Job: to hold the outer rings of two thrust bearings down in their housing, inside an electric leg. The leg pulls on the bearings with up to 16.5 kN, and this piece alone resists it.

Take the upper face of the upper bearing as z 0. The bearing's outer ring offers a face from 55 to 61 mm diameter. Its inner ring, 38 mm across, turns and must stay clear, as must the 32 mm screw that passes through. The housing has an internal thread M68 × 1.5 from z 2 to z 18, where it ends.

A polyurethane buffer, 46 mm inside and 83 mm outside, stands on the housing's end and on this piece together, and can press with 45 kN. The fitter reaches it only from above. We need 60 a year.

With only the end face within reach, a threaded ring tightened by a pin spanner suits the place. I turn it from thick C45 tube and blacken it.

It is 18 mm high, so once it sits on the bearing its top is flush with the housing and the buffer gets one flat seat. The 46 mm bore matches the buffer's, leaves 4 mm all round the turning inner ring, and still covers the whole outer ring's face.

Under the 16.5 kN pull, the thread sees about 16,500 / (π × 68 × 16 × 0.5) = 10 MPa in shear, so the fine pitch is no worry. The two spanner holes are 5 mm wide and 6 mm deep on a 57 mm circle, midway across the ring's face. Thread-locking compound keeps it from working loose.

CAD program (build123d, mm):

```python
"""Clamp ring. The upper bearing's upper face, z 0 in the brief, lies at z = 227 (SCREW_Z) here."""

import math
from build123d import *

def sin(degrees):
    return math.sin(math.radians(degrees))


def cos(degrees):
    return math.cos(math.radians(degrees))


def polar(radius, angles):
    return [(radius * cos(a), radius * sin(a)) for a in angles]


def level(spots, z):
    return [(x, y, z) for x, y in spots]


def steps(start, *rows, bore=False, lead=0.5):
    """The line (r, z) of a stepped diameter from rows (d, end z[, chamfer]); every standing edge has its lead-in, unless its chamfer is 0."""
    line, sign = [], -1 if bore else 1
    for k, (d, end, *own) in enumerate(rows):
        c = own[0] if own else lead
        stands = lambda other: c and (not 0 <= other < len(rows) or sign * (d - rows[other][0]) > 2 * c)
        line += [(d / 2 - sign * c, start), (d / 2, start + c)] if stands(k - 1) else [(d / 2, start)]
        line += [(d / 2, end - c), (d / 2 - sign * c, end)] if stands(k + 1) else [(d / 2, end)]
        start = end
    return line


def half_section(outside, bore=(), grooves=(), recesses=()):
    """What is revolved about z. grooves lie outside and recesses inside, each as (d, from z, to z)."""
    ring = lambda points: Face(Wire.make_polygon([(r, 0, z) for r, z in points]))
    face = ring([*outside, *(bore or [(0, outside[0][1]), (0, outside[-1][1])])[::-1]])
    for far, slots in ((max(r for r, _ in outside) + 1, grooves), (0, recesses)):
        for d, z0, z1 in slots:
            face -= ring([(d / 2, z0), (far, z0), (far, z1), (d / 2, z1)])
    return face


BARREL_Z = 240
THRUST_W = 17
THRUST_Z = 193
SCREW_Z = THRUST_Z + 2 * THRUST_W
BUFFER_Z = BARREL_Z + 5
RING_PINS = polar(28.5, (0, 180))
CLAMP_RING = dict(outside=steps(SCREW_Z, (68, BUFFER_Z, 1)), bore=steps(SCREW_Z, (46, BUFFER_Z), bore=True))

with BuildPart() as ring:
    revolve(half_section(**CLAMP_RING), axis=Axis.Z)
    with Locations(*level(RING_PINS, BUFFER_Z)):
        Hole(2.5, 6)

result = ring.part
```
